This part carries a round laser mirror, 20 mm across and 3 mm thick, that turns an infrared beam through a right angle. The beam arrives at 45 degrees to the mirror's face and needs a clear way 10 mm wide. Take the reflecting face as datum. A steel plate stands 11.5 mm behind it, and three M3 adjusting screws come through that plate on a 14 mm radius, 120 degrees apart. Round each screw a spring of 5 mm outside diameter pushes this part away with 13 N, and needs 5 mm of length. An M22 x 1 ring, 3.5 mm thick, holds the mirror from behind and must come out for cleaning. Yearly quantity: 45,000.

The mirror should be located by its reflecting face, so that a replacement returns to the same plane in the holder. To change it, the holder comes off its three screws, as the 22 mm ring can't pass the 19 mm between two springs; the beam must then be aligned again. The mirror goes in from behind against a lip with a 17 mm opening. Seen at 45 degrees that opening is 12 mm wide, and the lip's front is bevelled at 45 degrees so that its 1.5 mm thickness casts no shadow.

The mirror's pocket is 20.2 mm wide and 2.5 deep. The 3 mm mirror stands 0.5 mm proud, so the ring presses on it and not on the shoulder. The back face is 6.5 mm behind the datum, which leaves the springs their 5 mm and the ring flush. Without a run-out, the ring's thread would have to be cut full to 0.5 mm from the shoulder, half a pitch, which a threading tool can't do, and the ring would jam before it holds the mirror. So the tool runs out into a relief groove 1.5 mm wide and 22.4 mm in diameter next to the shoulder; 2.5 mm of thread remain for the ring.

A 34 mm outside diameter gives each spring a full seat, and leaves 1.5 mm of metal on both sides of each M3 thread, or 1.3 mm on the inside at the relief groove. Seat and ring thread are turned in one chucking from 6061 bar, so they run true. Black anodising cuts stray reflections.

CAD program (build123d, mm):

```python
"""Mirror holder."""

import math
from build123d import *

MIRROR_D = 20
MIRROR_T = 3
HOLDER_D = 34
ADJUST_R = 14
RING_THREAD, RING_H = 22, 3.5  # the M22 x 1 ring that holds the mirror: thread diameter, thickness
RELIEF_D, RELIEF_W = 22.4, 1.5  # groove next to the shoulder, where the threading tool runs out
Z = Vector(0, 0, 1)
CUT = Mode.SUBTRACT
MACHINE = Location()
ADJUSTERS = [(ADJUST_R * math.sin(a), -ADJUST_R * math.cos(a)) for a in (math.radians(v) for v in (60, 180, 300))]


def outline(points):
    """A flat face through (u, v) or (u, v, corner radius)."""
    corners = []
    for before, p, after in zip(points[-1:] + points[:-1], points, points[1:] + points[:1]):
        here = Vector(p[0], p[1])
        if len(p) < 3 or not p[2]:
            corners.append([here])
            continue
        a, b = ((Vector(q[0], q[1]) - here).normalized() for q in (before, after))
        half = math.radians(a.get_angle(b)) / 2
        corners.append([here + a * (p[2] / math.tan(half)), here + (a + b).normalized() * (p[2] / math.sin(half) - p[2]), here + b * (p[2] / math.tan(half))])
    edges = []
    for this, following in zip(corners, corners[1:] + corners[:1]):
        if len(this) == 3:
            edges.append(Edge.make_three_point_arc(*this))
        if (following[0] - this[-1]).length > 1e-6:
            edges.append(Edge.make_line(this[-1], following[0]))
    return Face(Wire(edges))


def rounds(d, length, way, *starts, mode=Mode.ADD):
    """Cylinders from each start along way."""
    add([Solid.make_cylinder(d / 2, length, Plane(origin=p, z_dir=way)) for p in starts], mode=mode)


def revolved(points):
    return Solid.revolve(Plane.XZ * outline(points), 360, Axis.Z)


def turned(points, place=MACHINE, mode=Mode.ADD):
    """A profile of (r, z), revolved about the z axis of place."""
    add(place * revolved(points), mode=mode)


HOLDER_BACK, HOLDER_FRONT = -MIRROR_T - RING_H, 1.5
HOLDER_SEATS = [(RING_THREAD / 2, HOLDER_BACK), (RING_THREAD / 2, 0.5 - MIRROR_T - RELIEF_W), (RELIEF_D / 2, 0.5 - MIRROR_T - RELIEF_W), (RELIEF_D / 2, 0.5 - MIRROR_T),
                (MIRROR_D / 2 + 0.1, 0.5 - MIRROR_T), (MIRROR_D / 2 + 0.1, 0), (8.5, 0)]
HOLDER_MOUTH = [(10, HOLDER_FRONT), (8.5, 0)]

with BuildPart() as holder:
    turned(HOLDER_SEATS + HOLDER_MOUTH[:1] + [(HOLDER_D / 2, HOLDER_FRONT), (HOLDER_D / 2, HOLDER_BACK)])
    rounds(3, 10, Z, *[(x, y, HOLDER_BACK) for x, y in ADJUSTERS], mode=CUT)

result = holder.part
```
